Four segments grip the bore of the coil. Each moves in and out along a slot in a disc on the spindle, and needs a piece that guides it there and stops it from moving along the spindle.

Datum is the axis of the 16 mm pin that joins your part to the segment's rib. The rib is 25 mm thick and ends 20 mm beyond the pin, toward the disc. The pin has 50 mm between head and nut. The disc's face is 31 mm from the pin and the disc is 20 mm thick. Its slot is 25 mm wide and runs from 166 to 238 mm from the spindle's axis, while the pin travels from 184 to 221. Behind the disc, a plate of 50 x 32 x 8 mm is held to your part by two M6 x 20 screws, 16 mm apart along the slot.

Once the coil is gripped all round, the mandrel presses each piece against the disc with 10.4 kN. While it opens under a coil of 3,000 kg, one segment can bear the whole coil, and its piece then takes up to the full pull of 41.5 kN. It is greased weekly. We need 240 a year.

The piece has to hold a rib on one side of the disc and run in a slot through it. I mill it from C45 flat bar as a fork with a tongue. C45 stands up to the sliding better than mild steel.

The fork is 50 mm wide, to suit the pin. Its 25.6 mm gap takes the rib and leaves two cheeks of 12.2 mm. The pin presses on them with at most 41,500 / (16 x 24.4) = 106 MPa, about a third of the yield strength of C45.

The tongue is 24.8 mm wide in the 25 mm slot. It is 32 mm high, so over the pin's travel it covers 168 to 237 mm and never reaches the slot's ends. On both sides of the slot the fork's shoulders bear on the disc, over 25 x 32 mm in all: 13 MPa in grip, and 52 MPa while one piece takes the full pull. That crushes neither steel, but the piece slides under it, and soft C45 can gall on the disc even in grease. So I have it nitrocarburised after milling, with a compound layer of at least 0.01 mm: this hard skin doesn't seize on the softer disc. It adds less than 0.01 mm to each face, which the 0.2 mm of play in the slot takes up.

The tongue comes out 0.2 mm behind the disc, and the shoulders stand 0.2 mm before it. The rear plate can therefore be screwed up tight and the piece still slides.

The part in FreeCAD (millimetres):

```python
"""Slider. It is nitrocarburised after milling, with a compound layer of at least 0.01."""

import FreeCAD as App
import Part
from FreeCAD import Vector

END_PLAY = 0.2
DISC_Y = 305
DISC_T = 20
LINK_T = 12
RIB_T = 25
PIN_D = 16
SLIDER_PIN_Y = 274

LINK_X = RIB_T / 2 + 0.3
PIN_X = LINK_X + LINK_T + END_PLAY
SLIDER_THROAT, SLIDER_SCREWS = 21, [(0, -8), (0, 8)]

face = DISC_Y - SLIDER_PIN_Y

body = Part.makeBox(face - END_PLAY + 16, 32, 2 * PIN_X, Vector(-16, -16, -PIN_X))
corners = [e for e in body.Edges if e.CenterOfMass.x < -15 and abs(e.CenterOfMass.y) > 15]
body = body.makeFillet(15, corners)

throat = Part.makeBox(SLIDER_THROAT + 20, 40, 2 * LINK_X, Vector(-20, -20, -LINK_X))
body = body.cut(throat)

rib_t = RIB_T - END_PLAY
tongue = Part.makeBox(DISC_T + END_PLAY + 1, 32, rib_t, Vector(face - 1, -16, -rib_t / 2))
body = body.fuse(tongue).removeSplitter()

pin = Part.makeCylinder(PIN_D / 2, 2 * PIN_X, Vector(0, 0, -PIN_X))
body = body.cut(pin)
for z, y in SLIDER_SCREWS:
    screw = Part.makeCylinder(3, DISC_T - 1, Vector(face + 2, y, z), Vector(1, 0, 0))
    body = body.cut(screw)

result = body
Part.show(result)
```
